Where a hose 75 mm thick crosses a robot's elbow, a bought plastic holder has to stand at a right angle to the only pad on the casting, and this piece joins the two, 300 times a year. The pad is 54 mm across with two M8 threads 28 mm apart; from the point midway between them, the holder's seat must lie 41 mm to the side, square to the line through the threads, with its centre 38 mm out from the pad. The holder's foot is 44 mm square with M8 threads at (±13, ±13) mm, its hose runs 70 mm from the seat, and the moving hose pulls with about 150 N in any direction.

Two faces at a right angle call for one bend. I cut a strip 50 mm wide from 6.35 mm sheet and fold it once. S235 takes the 10 mm inside radius easily.

The foot lies on the pad with two 9 mm holes, 28 mm apart. The upright's outer face is the holder's seat, 41 mm to the side. It rises to 63 mm, 3 mm past the holder's foot, and that foot begins just where the bend ends, so it lies flat.

Two screws, in opposite corners of the holder's pattern, are enough. The lower hole's edge is only 4 mm from the bend. Cut in the flat strip, it would need about twice the thickness, 13 mm, not to be pulled oval, so it must be drilled after folding.

The worst pull is square to the pad, at the hose: 150 N × 111 mm = 17 N m. Across the two foot holes (50 − 18) × 6.35²/6 = 215 mm³ are left, which makes 77 MPa, a third of the yield strength. Paint keeps off rust.

The model, in build123d:

```python
"""Elbow bracket."""

from typing import NamedTuple
from build123d import *

PITCH = {3: 0.5, 5: 0.8, 6: 1, 8: 1.25, 10: 1.5, 12: 1.75, 16: 2, 20: 2.5, 24: 3, 30: 3.5}
CLEARANCE = {3: 3.2, 5: 5.5, 6: 6.6, 8: 9, 10: 11, 12: 13.5, 16: 17.5, 20: 22, 24: 26}
STRAP = 6.35
HOLDER_WIDTH = 46
HOLDER_SCREWS = 13
STRAP_WIDTH = 50
STRAP_SCREWS = 14
BRACKET_RISE, BRACKET_REACH, BRACKET_BEND = 41, 38, 10
REARWARD = Rot(-90, 0, 0)


def up(z):
    return Pos(0, 0, z)


def outline(*corners, on=Plane.XZ):
    """A closed sketch through corners; a third number rounds that corner."""
    with BuildSketch(on) as sketch:
        with BuildLine():
            Polyline([c[:2] for c in corners], close=True)
        make_face()
        for c in corners:
            if len(c) > 2:
                fillet(sketch.vertices().sort_by_distance((*c[:2], 0))[0], c[2])
    return sketch.sketch


def spun(*corners, at=Location(), mode=Mode.ADD):
    """Revolves an outline of (radius, height) about the z axis of a place."""
    revolve(outline(*corners, on=Plane(at * Plane.XZ.location)), Axis(at.position, Plane(at).z_dir), mode=mode)


def spots(points, at=Location()):
    return [at * Pos(*p) for p in points]


class Holes(NamedTuple):
    """Holes of one size; z points out of the metal. A thread has its major diameter, over the core hole."""
    places: list
    d: float
    depth: float
    thread: float = 0
    reamed: bool = False
    fine: float = 0

    @property
    def core(self):
        return {8: 6.8, 12: 10.2}.get(self.d, self.d - (self.fine or PITCH[self.d])) if self.thread else self.d - 0.2 * self.reamed - 0.3 * (self.reamed and self.d > 13)

    @property
    def drilled(self):
        return self.depth + 0.5 * self.reamed

    def cut(self):
        r, wide = self.core / 2, self.thread or self.depth * self.reamed
        mouth = [(self.d / 2, 0), (self.d / 2, -wide), (r, -wide)] if wide else [(r, 0)]
        with BuildPart(mode=Mode.PRIVATE) as hole:
            spun((0, 0), *mouth, (r, -self.drilled), (0, -self.drilled - 0.6 * r))
        return [place * hole.part for place in self.places]


def machine(*features):
    for feature in features:
        add(feature.cut(), mode=Mode.SUBTRACT)


STRAP_SPOTS = [(-STRAP_SCREWS, 0), (STRAP_SCREWS, 0)]
HOLDER_SPOTS = [(HOLDER_SCREWS, HOLDER_SCREWS), (-HOLDER_SCREWS, -HOLDER_SCREWS)]
BRACKET_SHELF = Pos(0, BRACKET_RISE, BRACKET_REACH) * REARWARD
BRACKET_FOOT, BRACKET_END = -20, BRACKET_REACH + HOLDER_WIDTH / 2 + 2
BRACKET_HOLES = Holes(spots(STRAP_SPOTS, up(STRAP)) + spots(HOLDER_SPOTS, BRACKET_SHELF), CLEARANCE[8], STRAP + 1)

with BuildPart() as bracket:
    side = outline((BRACKET_FOOT, 0), (BRACKET_RISE, 0, BRACKET_BEND + STRAP), (BRACKET_RISE, BRACKET_END), (BRACKET_RISE - STRAP, BRACKET_END), (BRACKET_RISE - STRAP, STRAP, BRACKET_BEND), (BRACKET_FOOT, STRAP), on=Plane.YZ)
    extrude(side, STRAP_WIDTH / 2, both=True)
    machine(BRACKET_HOLES)

result = bracket.part
```
